A painting robot's purge air leaves through a small box behind its mounting plate, and this part is the wall that runs round the box. It carries an air manifold with switches and a relief valve, together under 1 kg; the air stays in hoses, so the box holds no pressure.

Measure depth from the open lid edge and height from the box's middle. The front bolts to the plate with four M8 screws at depths 90 and 166, heights ±52, and a 12 mm hose enters at (46, +89), from a fitting that ends inside the plate's own 32 mm hole. On the rear the manifold sits at (46, −26), with M6 screws 25 mm to each side in depth and a valve 28 mm across corners; two M12 cable glands sit at (124, −76) and (154, −106). A flat end and a lid frame are welded to its edges. There is room for 340 by 340 mm, 230 mm deep, and 300 are needed a year.

The wall carries little, so sheet is enough: 1.9 mm mild steel S235, painted after welding. It forms a square of 300 mm, 198.1 mm deep.

All holes are laser-cut in one flat strip about 1,139 mm long. The strip is then rolled at four corners of 32 mm radius. This leaves a single seam to weld, placed underneath, where four separate sides would need four.

The front has four 9 mm holes for the M8 screws and a 32 mm hole for the hose, in line with the plate's and as wide. At the rear, a 30 mm hole lets the valve's hexagon, 28 mm over its corners, pass through to the manifold. Two 6.6 mm holes take the manifold's screws. The glands have 12.5 mm holes, and their nuts clamp the sheet.

All holes lie on the flat sides, clear of the rolled corners. The strip's straight edges give the end and the frame an even line for their weld.

CAD program (build123d, mm):

```python
"""Box wall. z is the depth from the lid edge, y the height from the box's middle, and the front lies toward -x.

The hole centres are listed in the robot's x and z, which are depth + 26 and height + 256.
"""

import math
from typing import NamedTuple
from build123d import *

class Holes(NamedTuple):
    """Like holes in a face that looks out of the metal. seat: a counterbore that rises so far from the face, for the head or its washer."""
    face: Plane
    at: list
    d: float
    depth: float
    kind: str = "drill"
    through: bool = True
    size: int = 0
    seat: float = 0
    sunk: bool = False
    pitch: float = 0
    washer: bool = False

    @property
    def places(self):
        return [self.face.location * Pos(*p) for p in self.at]

    @property
    def seat_d(self):
        return (WASHERS[self.size][1] if self.washer else HEAD[self.size]) + 1

    @property
    def core(self):
        return round(self.d - {"drill": 0, "tap": self.pitch, "ream": 0.2 if self.d <= 13 else 0.5}[self.kind] + 1e-6, 1)

    @property
    def drill_depth(self):
        return self.depth + {"drill": 0, "ream": 1, "tap": 1.5 * self.pitch + 0.2}[self.kind]


class Seat(NamedTuple):
    """A machined round recess whose floor lies on the face; `cored` is the diameter that is free before, `mouth` the height of its lead-in."""
    face: Plane
    d: float
    height: float
    cored: float = 0
    mouth: float = 0

    @property
    def lead_in(self):
        return 2 * LEAD_IN if self.mouth > 8 else LEAD_IN


class Land(NamedTuple):
    """A milled face inside an outline: a rim of that width, or all of it."""
    face: Plane
    shape: list
    width: float = 0
    height: float = 4


class Keyseat(NamedTuple):
    """A keyseat in a shaft of diameter d, for a key (width, height, length), centred at z, at an angle from +x."""
    d: float
    z: float
    key: tuple
    depth: float
    angle: float = 0


DRAFT = 1.5
LEAD_IN = 0.5
PITCH = {3: 0.5, 4: 0.7, 5: 0.8, 6: 1, 8: 1.25, 10: 1.5, 12: 1.75, 16: 2, 20: 2.5}
CLEARANCE = {3: 3.4, 4: 4.5, 5: 5.5, 6: 6.6, 8: 9, 10: 11, 12: 13.5, 20: 22}
HEAD = {3: 5.5, 4: 7, 5: 8.5, 6: 10, 8: 13, 10: 16, 12: 18, 20: 34}  # M20: its washer
WASHERS = {8: (8.4, 16, 1.6), 12: (13, 24, 2.5), 20: (21, HEAD[20], 3)}
WALL_Y = 330
WALL_T = 25.4
WALL_HALF = 226
BOX_SIDE = 300
BOX_CORNER = 32
BOX_DEEP = 200
BOX_Z = 256
BOX_T = 1.9
PURGE_PORT, MANIFOLD, MANIFOLD_AT = (72, 345), (64, 36, 30), (72, 230)
OUTLET_THREAD = 16
OUTLET_PITCH = 1.5
OUTLET_WAY = 32
BOX_BOLTS, BOX_GLANDS = [(x, z) for x in (116, 192) for z in (204, 308)], [(150, 180), (180, 150)]


def polar(r, degrees):
    return r * math.cos(math.radians(degrees)), r * math.sin(math.radians(degrees))


def ring(count, diameter, first=0):
    """The points of a bolt circle."""
    return [polar(diameter / 2, first + 360 * k / count) for k in range(count)]


def oblong(x0, y0, x1, y1, r):
    """The outline of a rectangle with round corners."""
    return [(x0 + r, y0 + r, r), (x1 - r, y0 + r, r), (x1 - r, y1 - r, r), (x0 + r, y1 - r, r)]


def grown(circles, by):
    return [(x, y, r + by) for x, y, r in circles]


def normals(circles):
    """For each circle of an outline, the angles at which the outline comes to it and leaves it."""
    leaving = [math.degrees(math.atan2(y1 - y0, x1 - x0) - math.acos((r0 - r1) / math.hypot(x1 - x0, y1 - y0)))
               for (x0, y0, r0), (x1, y1, r1) in zip(circles, circles[1:] + circles[:1])]
    return list(zip(leaving[-1:] + leaving, leaving))


def outline(circles):
    """The face inside an outline."""
    if len(circles) == 1:
        x, y, r = circles[0]
        return Face(Wire.make_circle(r, Plane((x, y, 0))))
    arcs = []
    for (x, y, r), (come, go) in zip(circles, normals(circles)):
        turn = (go - come) % 360 if r > 0 else -((come - go) % 360)
        arcs.append([Vector(x, y) + Vector(polar(r, come + turn * t)) for t in (0, 0.5, 1)])
    edges = [(Edge.make_three_point_arc(*a), Edge.make_line(a[2], b[0])) for a, b in zip(arcs, arcs[1:] + arcs[:1])]
    return Face(Wire([edge for pair in edges for edge in pair]))


def slab(circles, plane, height, edge=0, draft=DRAFT):
    """An outline raised from a plane with draft, its top edge rounded."""
    with BuildPart() as part:
        extrude(outline(circles), height, taper=draft)
        if edge:
            fillet(part.faces().sort_by(Axis.Z)[-1].edges(), edge)
    return plane * part.part


def prism(circles, plane, height, edge=0):
    return slab(circles, plane, height, edge, draft=0)


def revolved(points, place=Plane.XY):
    """A body of revolution about z through corners (r, z), or (r, z, fillet)."""
    with BuildPart() as part:
        with BuildSketch(Plane.XZ) as section:
            Polygon(*[p[:2] for p in points], align=None)
            for r, z, radius in (p for p in points if len(p) == 3):
                fillet(section.vertices().sort_by_distance((r, z, 0))[0], radius)
        revolve(axis=Axis.Z)
    return place * part.part


def up(z, frame=Location()):
    """The face at height z of a frame that looks along its axis."""
    return Plane(frame * Pos(0, 0, z))


def down(z, frame=Location()):
    """The face that looks the other way; its y is the frame's -y."""
    return Plane(frame * Pos(0, 0, z) * Rot(180, 0, 0))


def flipped(points):
    """Points or an outline, as a face that looks down sees them."""
    return [(p[0], -p[1], *p[2:]) for p in points[:1] + points[:0:-1]]


def tapped(face, at, size, depth, through=False, pitch=0):
    return Holes(face, at, size, depth, "tap", through, size, pitch=pitch or PITCH[size])


def clear(face, at, size, depth, seat=0, sunk=False, washer=False):
    return Holes(face, at, CLEARANCE[size], depth, size=size, seat=seat, sunk=sunk, washer=washer)


def cutters(feature):
    """The solids that a machined feature takes away."""
    if isinstance(feature, Land):
        return [prism(grown(feature.shape, 1.5), feature.face, feature.height)]
    if isinstance(feature, Seat):
        r, c = feature.d / 2, feature.lead_in
        wall = [(r, feature.mouth - c), (r + c, feature.mouth), (r + c, feature.height)] if feature.mouth else [(r, feature.height)]
        return [revolved(list(dict.fromkeys([(0, 0), (r, 0), *wall, (0, feature.height)])), feature.face)]
    if isinstance(feature, Keyseat):
        return [key_place(feature) * make_key(feature.key)]
    h, r = feature, feature.d / 2
    mouth = [(0, h.seat), (h.seat_d / 2, h.seat), (h.seat_d / 2, 0), (r, 0)] if h.seat else [(0, 0), (r, 0)]
    if h.sunk:
        mouth = [(0, 0), (1.12 * h.size + 0.05, 0), (r, r - 1.12 * h.size - 0.05)]
    core = h.core / 2
    point = [] if h.through else [(core, -h.depth), (core, -h.drill_depth)]
    tip = -h.depth if h.through else -h.drill_depth - 0.6 * core
    hole = revolved(list(dict.fromkeys([*mouth, (r, -h.depth), *point, (0, tip)])))
    return [place * hole for place in h.places]


def machine(features):
    """Cuts lands, seats, holes and keyseats from the part that is being built, in their order."""
    for feature in features.values():
        add(cutters(feature), mode=Mode.SUBTRACT, clean=False)


def key_place(seat):
    return Rot(0, 0, seat.angle) * Pos(seat.d / 2 - seat.depth, 0, seat.z) * Rot(0, 90, 0)


SIDE = Plane.YZ.location  # x is the robot's y, y its z, z its x
REAR = Plane.XZ.location  # x is the robot's x, y its z, z its -y
BOX_FRAME = SIDE * Pos(WALL_Y + WALL_T + BOX_SIDE / 2, BOX_Z, WALL_HALF - BOX_DEEP)
PLATE_FRAME = REAR * Pos(0, 0, -WALL_Y - WALL_T)
BOX_BACK = REAR * Pos(0, 0, BOX_T - WALL_Y - WALL_T - BOX_SIDE)  # inside of the box's rear wall
BOX_OUTLINE = oblong(-BOX_SIDE / 2, -BOX_SIDE / 2, BOX_SIDE / 2, BOX_SIDE / 2, BOX_CORNER)
MANIFOLD_CUTS = {
    "through port": tapped(up(MANIFOLD[2]), [(0, 0)], OUTLET_THREAD, MANIFOLD[2], True, OUTLET_PITCH),
    "switch port": tapped(up(MANIFOLD[1] / 2, Pos(0, 0, MANIFOLD[2] / 2) * Rot(-90, 0, 0)), [(0, 0)], 10, 13, pitch=1),
    "screw threads": tapped(down(0), ring(2, 50), 6, 13),
}
BOX_FRONT_FACE = down(-BOX_T, BOX_FRAME.inverse() * PLATE_FRAME)
BOX_BACK_FACE = down(-BOX_T, BOX_FRAME.inverse() * BOX_BACK)
BOX_WALL_CUTS = {
    "plate screws": clear(BOX_FRONT_FACE, flipped(BOX_BOLTS), 8, BOX_T),
    "purge way": Holes(BOX_FRONT_FACE, flipped([PURGE_PORT]), OUTLET_WAY, BOX_T),
    "valve hole": Holes(BOX_BACK_FACE, flipped([MANIFOLD_AT]), 30, BOX_T),
    "manifold screws": clear(BOX_BACK_FACE, flipped([(MANIFOLD_AT[0] + x, MANIFOLD_AT[1]) for x, _ in MANIFOLD_CUTS["screw threads"].at]), 6, BOX_T),
    "gland holes": Holes(BOX_BACK_FACE, flipped(BOX_GLANDS), 12.5, BOX_T),
}


def make_key(key):
    """A round-ended key (width, height, length), after DIN 6885."""
    with BuildPart() as part:
        with BuildSketch():
            SlotOverall(key[2], key[0])
        extrude(amount=key[1])
    return part.part


with BuildPart() as part:
    with BuildSketch():
        add(outline(BOX_OUTLINE))
        add(outline(grown(BOX_OUTLINE, -BOX_T)), mode=Mode.SUBTRACT)
    extrude(amount=BOX_DEEP - BOX_T)
    machine(BOX_WALL_CUTS)

result = part.part
```
